- It carries the nut of an upright Tr8 spindle and lifts a washer's head by two 4 mm round bars, one at each side.
- Datum: the spindle's axis, at the bars' height.
- Nut: body 10.2 mm across and 10 mm long; collar 22 mm across, four M3 screws on a 16 mm circle.
- The head's bracket has 3 mm side plates with inner faces 27 mm left and right. The bars lie in their upright slots, 4.8 mm wide.
- A light barrier on the left plate reaches to 16.2 mm from the axis, between 7.9 and 14.1 mm up. Another, on a post in front, reaches to 13.2 mm from the axis. Each needs a 2 mm flag, 11 mm up.
- The spindle pushes with up to 116 N and turns with 0.1 N m. The flange must not rotate.
- Needed: 500 a year.

Space, not strength, shapes this part. Each bar takes 58 N, about 14.5 mm outside the step in the block. On a section 24 mm wide and 13 mm high that is about 1 MPa, so aluminium is ample.

Two wings, 52 mm across, hold the bars and end 1 mm from the bracket's plates. Both bars are M3 shoulder screws in tapped holes. Lying in the slots, they also stop the flange from turning: 100 N mm over 57 mm is under 2 N at each.

The wings end 5 mm above the bars' axis, below the left barrier. Above them the block narrows to 28 mm, which leaves 2.2 mm beside that barrier. The depth of 24 mm leaves 1.2 mm to the front one. The narrow part rises to 16 mm, so that it can hold both flag pins in 2 mm holes.

A 10.4 mm bore takes the nut's body from below, and four M3 threads hold its collar. The part is milled from bar, then anodised.

The part in FreeCAD (millimetres):

```python
"""Flange."""

import math
import FreeCAD as App
import Part
from FreeCAD import Vector

UP = Vector(0, 0, 1)
DOWN = Vector(0, 0, -1)
RIGHT = Vector(1, 0, 0)
BACK = Vector(0, 1, 0)
BOTH = (-1, 1)
COARSE = {2: 0.4, 2.5: 0.45, 3: 0.5, 4: 0.7, 5: 0.8}


class Holes:
    """Like holes: their mouths, the way in, and whether they are drilled or tapped."""

    def __init__(self, places, way, d, depth, kind="drill"):
        self.places = places
        self.way = way
        self.d = d
        self.depth = depth
        self.kind = kind

    @property
    def pilot(self):
        """Diameter and depth of the drill that goes first."""
        pitch = COARSE[self.d]
        return self.d - pitch, self.depth + 2 * pitch


def level(places, z):
    return [Vector(x, y, z) for x, y in places]


def square(pitch):
    return [(i * pitch / 2, j * pitch / 2) for i in BOTH for j in BOTH]


FLANGE = (28, 24, -8, 16)
WINGS = (52, 5)
FLAG_Z = 11
NUT_SCREWS = square(16 / math.sqrt(2))


def drill(shape, groups):
    for g in groups:
        sizes = [(g.d, g.depth)]
        if g.kind == "tap":
            sizes.append(g.pilot)
        for p in g.places:
            for d, depth in sizes:
                shape = shape.cut(Part.makeCylinder(d / 2, depth, p, g.way))
    return shape


def block(x, y, z, r=0):
    """A box between two x, two y and two z, with its upright corners rounded to r."""
    box = Part.makeBox(x[1] - x[0], y[1] - y[0], z[1] - z[0], Vector(x[0], y[0], z[0]))
    if r:
        box = box.makeFillet(r, [e for e in box.Edges if e.BoundBox.ZLength > 1])
    return box


def span(size):
    return -size / 2, size / 2


BAR_PINS = [Holes([Vector(s * WINGS[0] / 2, 0, 0)], Vector(-s, 0, 0), 3, 6, "tap") for s in BOTH]
FLAG_PINS = [
    Holes([Vector(-FLANGE[0] / 2, 0, FLAG_Z)], RIGHT, 2, 4.5),
    Holes([Vector(0, -FLANGE[1] / 2, FLAG_Z)], BACK, 2, 4.5),
]
FLANGE_HOLES = [
    Holes([Vector(0, 0, FLANGE[3])], DOWN, 10.4, FLANGE[3] - FLANGE[2]),
    Holes(level(NUT_SCREWS, FLANGE[2]), UP, 3, 6, "tap"),
    *BAR_PINS,
    *FLAG_PINS,
]

wings = block(span(WINGS[0]), span(FLANGE[1]), (FLANGE[2], WINGS[1]), 4)
flange = wings.fuse(block(span(FLANGE[0]), span(FLANGE[1]), FLANGE[2:])).removeSplitter()
flange = drill(flange, FLANGE_HOLES)

result = flange
Part.show(result)
```
